Design the front frame of a robot's touch screen. Datum: the glass's outer face, z outward.
- Screen: glass 234 x 190 x 2 mm, held by double-sided tape, with a display block 224 x 150 mm centred behind it. The glass should lie flush.
- Housing behind: its front edge is 258 x 220 mm at z -14. It has four M4 threaded inserts there, at x ±95, y ±86.
- No screw may be visible or reachable once the glass is on.
- Housing and frame shrink separately when made, so the holes need some tolerance.
- UV-C lamps shine on it from above, and staff wipe it with disinfectant.
- Room in front: nothing limits it, but hands slide over its edges.
- 200 a year.

The frame needs a recess, a ledge, deep screw wells and thin walls at once. Moulding gives them all in one piece, and every feature opens forward or backward, so the tool needs no slides. ASA withstands the lamps' light better than ABS.

The frame is 260 x 222 x 14 mm with walls of 2.5 mm and 1 degree of draft. Its front edge is rounded 2.5 mm for the hands. A recess 2 mm deep holds the glass flush, but for the tape's thickness, with 1 mm to spare on each side.

The display passes a 225 x 151 mm opening. That leaves a ledge for the tape, 4.5 mm wide at the sides and 19.5 mm above and below. The four screws lie in that broad ledge, in wells that end 2.5 mm above the housing, and the glass then covers them.

Their holes are 4.8 mm, which takes up the difference in shrinkage.

The model, in build123d:

```python
"""Screen bezel."""

import math
from build123d import *

MOULD_WALL = 2.5
DRAFT = 1
ROOT_R = 1
SCREEN_W = 260
SCREEN_L = 222
BEZEL_T = 14
GLASS_W, GLASS_L, GLASS_T, LCD_W, LCD_L = 234, 190, 2, 224, 150
BEZEL_PITCH = (190, 172)
BEZEL_HOLE = 4.8  # ISO 273 coarse, as bezel and housing each shrink in a mould of their own
CENTRE = ((0, 0),)


def grid(pitch_x, pitch_y, at=(0, 0)):
    """The corners of a rectangle; with one pitch 0, the ends of a line."""
    return sorted({(at[0] + i * pitch_x / 2, at[1] + j * pitch_y / 2) for i in (-1, 1) for j in (-1, 1)})


def boss(d, start, end, at=CENTRE, on=Plane.XY, mode=Mode.ADD):
    with BuildSketch(on.offset(start)) as circles:
        with Locations(*at):
            Circle(d / 2)
    extrude(circles.sketch, end - start, dir=on.z_dir, mode=mode)


def bore(d, start, end, at=CENTRE, on=Plane.XY):
    boss(d, start, end, at, on, Mode.SUBTRACT)


def cone(d, start, end, at=CENTRE, on=Plane.XY, mode=Mode.ADD, draft=DRAFT):
    """A drafted boss or hole, which widens from d at its start."""
    with BuildSketch(on.offset(start)) as circles:
        with Locations(*at):
            Circle(d / 2)
    with BuildSketch(on.offset(end)) as wider:
        with Locations(*at):
            Circle(d / 2 + abs(end - start) * math.tan(math.radians(draft)))
    for face in circles.sketch.faces():
        loft([face, wider.sketch.faces().sort_by_distance(face.center())[0]], ruled=True, mode=mode)


def pad(width, length, start, end, r=0, at=CENTRE, on=Plane.XY, mode=Mode.ADD):
    with BuildSketch(on.offset(start)) as rectangles:
        with Locations(*at):
            RectangleRounded(width, length, r) if r else Rectangle(width, length)
    extrude(rectangles.sketch, end - start, dir=on.z_dir, mode=mode)


def pocket(width, length, start, end, r=0, at=CENTRE, on=Plane.XY):
    pad(width, length, start, end, r, at, on, Mode.SUBTRACT)


def oblong(z, width, length, r, y=0):
    with BuildSketch(Plane((0, y, z))) as outline:
        RectangleRounded(width, length, r)
    return outline.sketch.face()


def drafted(width, length, r, start, end, draft=DRAFT, y=0, mode=Mode.ADD):
    """A rounded block that narrows from its start."""
    less = abs(end - start) * math.tan(math.radians(draft))
    loft([oblong(start, width, length, r, y), oblong(end, width - 2 * less, length - 2 * less, r - less, y)], ruled=True, mode=mode)


def bezel_body():
    with BuildPart() as body:
        drafted(SCREEN_W, SCREEN_L, 9, -BEZEL_T, 0)
        fillet(body.edges().group_by(Axis.Z)[-1], 2.5)
        pocket(GLASS_W + 2, GLASS_L + 2, -GLASS_T, 0, 4)
        cone(8.5, MOULD_WALL - BEZEL_T, 0, grid(*BEZEL_PITCH), mode=Mode.SUBTRACT)  # the screws lie under the glass's border
    return body.part


wall = MOULD_WALL
with BuildPart() as bezel:
    add(bezel_body())
    with BuildPart(mode=Mode.SUBTRACT):
        drafted(SCREEN_W - 2 * wall, SCREEN_L - 2 * wall, 9 - wall, -BEZEL_T, -wall)
        fillet(edges().group_by(Axis.Z)[-1], ROOT_R)
        pocket(GLASS_W + 6, GLASS_L + 6, -GLASS_T - wall, 0, 6)
        cone(12, -BEZEL_T, 0, grid(*BEZEL_PITCH), mode=Mode.SUBTRACT)
    pocket(LCD_W + 1, LCD_L + 1, -BEZEL_T, 0, 1)
    bore(BEZEL_HOLE, -BEZEL_T, 0, grid(*BEZEL_PITCH))

result = bezel.part
```
